A removable elastic strap crosses the front cover of a card wallet. This fitting joins one end of the strap to the cover's short edge.

- The cover is 1 mm thick. Behind its edge is a recess 17 mm wide, 5 mm long and 1 mm deep, open at the end.
- The strap is 24 mm wide and 0.8 mm thick. Its end is folded round the fitting and sewn, so one ply lies between fitting and cover.
- The strap pulls inward with up to 31 N, rising at 14° from the cover; 7.5 N of that lifts the fitting.
- It must hold at least 2 mm behind the cover, yet come off by hand when pulled outward.
- It may stand out past the cover's edge by 1 mm at most.
- Exposed to sweat and pocket wear.
- 40,000 a year, two per wallet.

With only 1 mm of depth behind the cover, the fitting has to be thin and strong: 0.5 mm stainless steel 420. The strap folds round a 2.6 mm bar beside an eye 25 mm long and 1.7 mm wide.

Take the bar as built in at both ends. The 7.5 N lift bends it to 7.5 × 25 / 12 / 0.1083 = 144 MPa, and the 30 N inward pull adds 30 × 25 / 12 / 0.563 = 111 MPa. Soft 420 yields near 345 MPa, which leaves little for a snag, so the hook is hardened after forming.

A tongue 16.5 mm wide turns round the cover's edge and ends in a lip reaching 3 mm behind it. The lip has 0.25 mm of play on both faces, and the strap's own pull keeps it in. The tongue stands out 0.7 mm past the edge.

At 40,000 a year a progressive die does the piercing, trimming and bending. Both bends have an inside radius of 0.75 mm, 1.5 thicknesses. Tumbling and blackening finish it.

The model, in FreeCAD:

```python
"""Hook."""

import math

import FreeCAD as App
import Part
from FreeCAD import Vector

LENGTH = 86
FACE_T = 1
SLOT_R = 0.7
STRAP_W = 24
STRAP_T = 0.8
HOOK_W, HOOK_H, HOOK_T, HOOK_R, HOOK_BLEND = 6.6, 29.2, 0.5, 2.2, 0.2
EYE_H, TONGUE_W = STRAP_W + 1, 16.5
BAR_W, EYE_W = 2.6, 1.7  # the bar lies in the loop of the strap
LIP_L, LIP_PLAY = 3, 0.25  # the lip lies behind the face plate
HOOK_BEND, HOOK_PLAY = 1.5 * HOOK_T, 0.2
HOOK_X = LENGTH / 2 + HOOK_PLAY - HOOK_BEND - HOOK_W


def rounded_plate(x, width, height, radius):
    """A plate from x on, centred on the X axis, with rounded corners."""
    plate = Part.makeBox(width, height, HOOK_T, Vector(x, -height / 2, 0))
    corners = [
        e for e in plate.Edges
        if abs(e.Vertexes[0].Z - e.Vertexes[1].Z) > HOOK_T / 2
    ]
    return plate.makeFillet(radius, corners)


def tongue_profile():
    """From the hook's face, round the edge of the face plate, to the tip of the lip."""
    edge, lip = LENGTH / 2 - HOOK_X, -(STRAP_T + FACE_T + LIP_PLAY + HOOK_T / 2)
    back = edge + HOOK_PLAY + HOOK_T / 2
    radius = HOOK_BEND + HOOK_T / 2
    # centres of the two bends
    x, upper, lower = back - radius, HOOK_T / 2 - radius, lip + radius
    y = -TONGUE_W / 2

    def side(r):
        """One side of the strip, with bends of radius r: its edges, start and tip."""
        d = r * math.sqrt(0.5)
        p = [
            Vector(HOOK_W - HOOK_T, y, upper + r),
            Vector(x, y, upper + r),
            Vector(x + d, y, upper + d),
            Vector(x + r, y, upper),
            Vector(x + r, y, lower),
            Vector(x + d, y, lower - d),
            Vector(x, y, lower - r),
            Vector(edge - LIP_L, y, lower - r),
        ]
        edges = [
            Part.LineSegment(p[0], p[1]).toShape(),
            Part.Arc(p[1], p[2], p[3]).toShape(),
            Part.LineSegment(p[3], p[4]).toShape(),
            Part.Arc(p[4], p[5], p[6]).toShape(),
            Part.LineSegment(p[6], p[7]).toShape(),
        ]
        return edges, p[0], p[7]

    outer, outer_start, outer_tip = side(HOOK_BEND + HOOK_T)
    inner, inner_start, inner_tip = side(HOOK_BEND)
    tip = Part.LineSegment(outer_tip, inner_tip).toShape()
    start = Part.LineSegment(inner_start, outer_start).toShape()
    return Part.Face(Part.Wire(outer + [tip] + inner[::-1] + [start]))


eye = rounded_plate(BAR_W, EYE_W, EYE_H, SLOT_R)

tongue = tongue_profile().extrude(Vector(0, TONGUE_W, 0))

hook = rounded_plate(0, HOOK_W, HOOK_H, HOOK_R).cut(eye)
top = max(hook.Faces, key=lambda f: f.CenterOfMass.z)
hook = hook.makeFillet(HOOK_BLEND, top.Edges)  # rounded by the die and by tumbling
hook = hook.fuse(tongue).removeSplitter()

result = hook
Part.show(result)
```
